- The gripping skin of a prosthetic finger: it holds objects and passes their pressure to a touch film beneath.
- Datum: the finger's middle joint, z along the core on which the part is pulled, y to the back of the hand.
- Core: z 12.5 to 46.6; 9.6 mm wide, narrowing to 7.6; flat front at y -8.3, set back by 0.6 mm below z 16, which leaves a lip. The back runs from y 4.1 at the foot through 2.5 at z 32 to -1.2 at the tip. The edges are rounded by 1 mm, and the tip's front and back corners by 3 mm.
- Film: 5 mm across and 0.3 mm thick, let in flush with the flat front at z 40. It responds from 0.2 N.
- The part begins where the bare root ends, about 14 mm from the joint. The finger there may be 16 mm wide, and its tip may reach z 52.
- It must grip without glue and be replaceable by hand.
- Touch force up to about 20 N; sweat, soap and skin contact.
- 400 a year.

Soft, washable and stretchy enough to pass a lip: that points to silicone, at 30 Shore A. It is pressed between two mould halves over a core and then stretched off it, undercut and all.

The inside copies the core, including the 0.6 mm step at z 16. The sleeve snaps behind that lip, which holds it on.

The outside is 15.6 mm wide at the root and 11.4 at the tip, which leaves side walls of 3 mm falling to about 2. Over the film the pad is about 3.7 mm thick. It moulds itself to an object and still presses on the film below.

The long edges are rounded by 4.7 mm, like a finger. The open end has a 0.9 mm rounded lip, so it doesn't catch when something slides past.

CAD program (build123d, mm):

```python
"""Fingertip."""

import functools
from build123d import *

DISTAL_W, DISTAL_TIP_W, DISTAL_R, DISTAL_LEAN, DISTAL_STEP, DISTAL_LENGTH, DISTAL_LIP = 15.6, 11.4, 4.7, 26.5, 13.8, 50.2, 0.9
DISTAL_SIDE = [(-14.9, 2.2), (1.4, 10.2), (-11.9, 30.5, 25), (-25.3, 44.9, 6), (-33.9, 36.1, 6), (-28.9, 26.5, 9), (-25, 22.2, 10)]
CORE_LEAN, CORE_W, CORE_TIP_W, CORE_EDGE, CORE_FRONT, CORE_FROM, CORE_TO = 29.5, 9.6, 7.6, 1, -8.3, 12.5, 46.6
CORE_SIDE = [(CORE_FRONT, CORE_FROM), (4.1, CORE_FROM), (2.5, 32, 20), (-1.2, CORE_TO, 3), (CORE_FRONT, CORE_TO, 3)]
CORE_BARB = (0.6, 16)


def outline(corners):
    """A face through corners (u, v), or (u, v, r) where the corner is rounded."""
    points = [c[:2] for c in corners]
    if sum(a[0] * b[1] - b[0] * a[1] for a, b in zip(points, points[1:] + points[:1])) < 0:
        points.reverse()
    with BuildSketch() as sketch:
        Polygon(*points, align=None)
        for u, v, r in (c for c in corners if len(c) > 2):
            fillet(sketch.vertices().sort_by_distance((u, v, 0))[0], r)
    return sketch.sketch


def span(u0, u1, v0, v1, r=0):
    return outline([(u, v, r) if r else (u, v) for u, v in ((u0, v0), (u1, v0), (u1, v1), (u0, v1))])


def side_edges(part, least):
    """The edges round both side faces of a piece that was extruded along x."""
    return [edge for face in part.faces() if abs(face.normal_at().X) > least for edge in face.edges()]


LENGTHWISE, CORE = Rot(DISTAL_LEAN, 0, 0), Rot(CORE_LEAN, 0, 0)


def distal_skin():
    """The fingertip's outside, from the end of the bare root on, in the finger's frame, from which the core's z leans by CORE_LEAN."""
    taper = (DISTAL_W - DISTAL_TIP_W) / 2 / (DISTAL_LENGTH - DISTAL_STEP)
    half = [(DISTAL_W / 2 + taper * (DISTAL_STEP - z), z) for z in (0, DISTAL_LENGTH + 10)]
    with BuildPart() as skin:
        extrude(Plane.YZ * outline(DISTAL_SIDE), DISTAL_W, both=True)
        extrude(LENGTHWISE * (Plane.XZ * outline(half + [(-x, z) for x, z in reversed(half)])), 30, both=True, mode=Mode.INTERSECT)
        fillet([e for e in side_edges(skin, 0.9) if (LENGTHWISE.inverse() * Pos(e.center())).position.Z > DISTAL_STEP], DISTAL_R)
        split(bisect_by=Plane(LENGTHWISE).offset(DISTAL_STEP))
        fillet(skin.faces().sort_by(Axis.Z.located(LENGTHWISE))[0].edges(), DISTAL_LIP)
    return skin.part


def fingertip_core():
    """Along its own z, the way in which the sleeve is pulled on."""
    half = [(CORE_W / 2, CORE_FROM), (CORE_TIP_W / 2, CORE_TO + 1)]
    with BuildPart() as core:
        extrude(Plane.YZ * outline(CORE_SIDE), CORE_W, both=True)
        extrude(Plane.XZ * outline(half + [(-x, z) for x, z in reversed(half)]), 30, both=True, mode=Mode.INTERSECT)
        fillet([e for e in side_edges(core, 0.9) if e.center().Z > CORE_FROM + 1], CORE_EDGE)
        extrude(Plane.YZ * span(CORE_FRONT - 1, CORE_FRONT + CORE_BARB[0], 0, CORE_BARB[1]), CORE_W, both=True, mode=Mode.SUBTRACT)
    return core.part


@functools.cache
def make_fingertip():
    with BuildPart() as sleeve:
        add(CORE.inverse() * distal_skin())
        add(fingertip_core(), mode=Mode.SUBTRACT)
    return sleeve.part


result = make_fingertip()
```
